Each pole of a 40 A, 240 V breaker has a rocking handle that carries its live contact arm. At 12 a board, we need 60,000 a year. It must insulate, near an arc.

From the pivot, y toward the user, in mm:
- Swing from the middle: 18° toward -x, to on; 20° toward +x, to reset.
- Case: bores of 4.2, from 9.8 to 11.1 each side of the middle plane; guides 12.5 apart. The opening, x -8.1 to 8.6, must stay shut inside a 12.8 radius.
- Arm: two legs, 12 over all, with round heads of 4.4 that rock at y -14. A spring 5.5 thick between them presses them up with 3.5 N/mm x 7.1 mm = 25 N.
- The latch's top edge, at y -4.9, lies between the legs.
- On its way to reset, the handle must push a tab of the latch toward -x. Latched, the tab's face is at x -7.9, y -14 to -8.8, and reaches 4.4 from the middle plane, on the side away from the return spring.
- A return spring round one pivot pushes at x -0.8, y -5.3.
- A tie joins two handles: sockets 5 x 8.4, 7.6 deep from y 15.5, with a 2 mm rivet at y 19.2.

Bakelite insulates and keeps its shape near an arc. The yearly number pays for an injection mould with a slide, which cores the fork.

The handle is 12 mm wide, 0.25 mm clear of each guide, and turns on two 4 mm stubs. Above the pivot, a drum of 12.5 mm radius spans 62° to each side. Even at full swing, 42° of it remains on the trailing side, where the opening's edge lies at 39°, so the gap stays shut.

Below, a slot up to 6.2 mm wide makes a fork. It passes the 5.5 mm spring and the latch's top edge. Each prong has a 4.6 mm socket for the arm's head, open downward so that the arm can rock, with lips that keep it in. The round end of one prong, 4 mm in radius, pushes the latch's tab at reset.

A 2.4 mm peg on one side takes the return spring's push. On top, a tenon of 4.8 x 8 mm fits the tie, with a 2.2 mm hole for the rivet.

The part in build123d (millimetres):

```python
"""Pole handle. Drum and stem above the pivot; below it a fork with two sockets in which the contact arm rocks."""

from math import cos, radians, sin
from build123d import *

DRAFT = 0.6  # degrees on mouldings
PLAY = 0.2  # on the diameter of moulded and punched pivots and seats
HANDLE_HALF, HANDLE_DRUM, HANDLE_DRUM_ANGLE = 6, 12.5, 62
HANDLE_STEM, HANDLE_NECK, HANDLE_STUB, HANDLE_STUB_LONG = 8, 15.5, 4, 4.9
HANDLE_CRANK, HANDLE_LOBE, HANDLE_FORK, HANDLE_FORK_W, HANDLE_FORK_ROOT = 14, 4, 3.1, 6, -2.4
HANDLE_MOUTH = [(-5, -0.5), (-1.5, -1), (1.5, -0.65), (5, -2.6), (0, -7)]  # about the socket, whose lips keep the arm's head
HANDLE_PEG, HANDLE_PEG_LONG, HANDLE_PEG_FROM = 2.4, 2, 4.2  # so far along the leg of the handle spring
TENON_T, TENON_W, TENON_HIGH, TENON_CORNER = 4.8, 8, 7.4, 0.5
TIE_PIN = 2
ARM_HEAD = 2.2
TORSION_R = 3
TORSION_WIRE = 0.7
TORSION_START = 210
CUT = Mode.SUBTRACT
SIDES = (-1, 1)


def turned(point, angle, about=(0, 0)):
    x, y, a = point[0] - about[0], point[1] - about[1], radians(angle)
    return (about[0] + x * cos(a) - y * sin(a), about[1] + x * sin(a) + y * cos(a))


def plus(a, b):
    return (a[0] + b[0], a[1] + b[1])


def polar(start, length, angle):
    return plus(start, turned((length, 0), angle))


HANDLE_PEG_AT = turned((TORSION_R + (TORSION_WIRE + HANDLE_PEG) / 2, HANDLE_PEG_FROM), TORSION_START)


def outline(corners):
    """A closed outline with rounded corners."""
    points = [c[:2] for c in corners]
    if sum(a[0] * b[1] - a[1] * b[0] for a, b in zip(points, points[1:] + points[:1])) < 0:
        points.reverse()
    with BuildSketch() as shape:
        Polygon(*points, align=None)
        for x, y, radius in (c for c in corners if len(c) == 3):
            fillet(shape.vertices().sort_by_distance((x, y, 0))[0], radius)
    return shape.sketch


def field(x0, x1, y0, y1, radius=0):
    return outline([(x, y, radius) if radius else (x, y) for x, y in ((x0, y0), (x1, y0), (x1, y1), (x0, y1))])


def lane(x0, x1, wide, y=0, radius=0):
    return field(x0, x1, y - wide / 2, y + wide / 2, radius)


def discs(diameter, *centres):
    with BuildSketch() as shape:
        with Locations(*centres):
            Circle(diameter / 2)
    return shape.sketch


def wedge(tip, reach, toward, half_angle):
    return outline([tip, *(polar(tip, 2 * reach, toward + k * half_angle) for k in (-1, 0, 1))])


def prism(sketch, start, end, plane=Plane.XY, mode=Mode.ADD):
    """Extrudes a sketch between two levels of a plane."""
    extrude(plane.offset(start) * sketch, amount=end - start, dir=plane.z_dir, mode=mode)


def drafted(sketch, start, end, plane=Plane.XY, mode=Mode.ADD, draft=DRAFT):
    """Extrudes a sketch between two levels of a plane, narrowing as it goes."""
    for face in sketch.faces():
        solid = Solid.extrude(face, (0, 0, end - start))
        walls = [wall for wall in solid.faces() if abs(wall.normal_at().Z) < 0.5]
        add(plane.offset(start) * solid.draft(walls, Plane.XY, draft if end > start else -draft), mode=mode)


def parted(sketch, half, plane=Plane.XY, mode=Mode.ADD, draft=DRAFT):
    """Extrudes a sketch to both sides of a parting plane, with draft."""
    for side in SIDES:
        drafted(sketch, 0, side * half, plane, mode, draft)


ALONG_Y = Plane((0, 0, 0), x_dir=(1, 0, 0), z_dir=(0, 1, 0))  # a sketch's x is X, its y is -Z

socket, fork_end = (0, -HANDLE_CRANK), -HANDLE_CRANK - HANDLE_LOBE
with BuildPart() as handle:
    with BuildSketch(mode=Mode.PRIVATE) as side:
        Circle(HANDLE_DRUM)
        add(wedge((0, 0), HANDLE_DRUM, 90, HANDLE_DRUM_ANGLE), mode=Mode.INTERSECT)
        add(field(-HANDLE_STEM / 2, HANDLE_STEM / 2, HANDLE_DRUM / 2, HANDLE_NECK))
        add(field(-HANDLE_FORK_W / 2, HANDLE_FORK_W / 2, -HANDLE_CRANK, HANDLE_DRUM / 2))
        add(discs(2 * HANDLE_LOBE, socket))
    parted(side.sketch, HANDLE_HALF)
    with BuildPart() as tenon:
        parted(field(-TENON_T / 2, TENON_T / 2, HANDLE_DRUM, HANDLE_NECK + TENON_HIGH, 2 * TENON_CORNER), TENON_W / 2)
        fillet(tenon.edges().group_by(Axis.Z)[0] + tenon.edges().group_by(Axis.Z)[-1], TENON_CORNER)
    for end in SIDES:
        drafted(discs(HANDLE_STUB, (0, 0)), end * (HANDLE_HALF + HANDLE_STUB_LONG), end * HANDLE_HALF, draft=-DRAFT)
    drafted(discs(HANDLE_PEG, HANDLE_PEG_AT), -HANDLE_HALF, -HANDLE_HALF - HANDLE_PEG_LONG)
    prism(discs(TIE_PIN + PLAY, (0, HANDLE_NECK + TENON_HIGH / 2)), -HANDLE_HALF, HANDLE_HALF, mode=CUT)
    prism(discs(2 * ARM_HEAD + PLAY, socket), -HANDLE_HALF, HANDLE_HALF, mode=CUT)
    prism(Pos(*socket) * outline(HANDLE_MOUTH), -HANDLE_HALF, HANDLE_HALF, mode=CUT)
    drafted(lane(-HANDLE_DRUM, HANDLE_DRUM, 2 * HANDLE_FORK), fork_end, HANDLE_FORK_ROOT, ALONG_Y, CUT)

result = handle.part
```
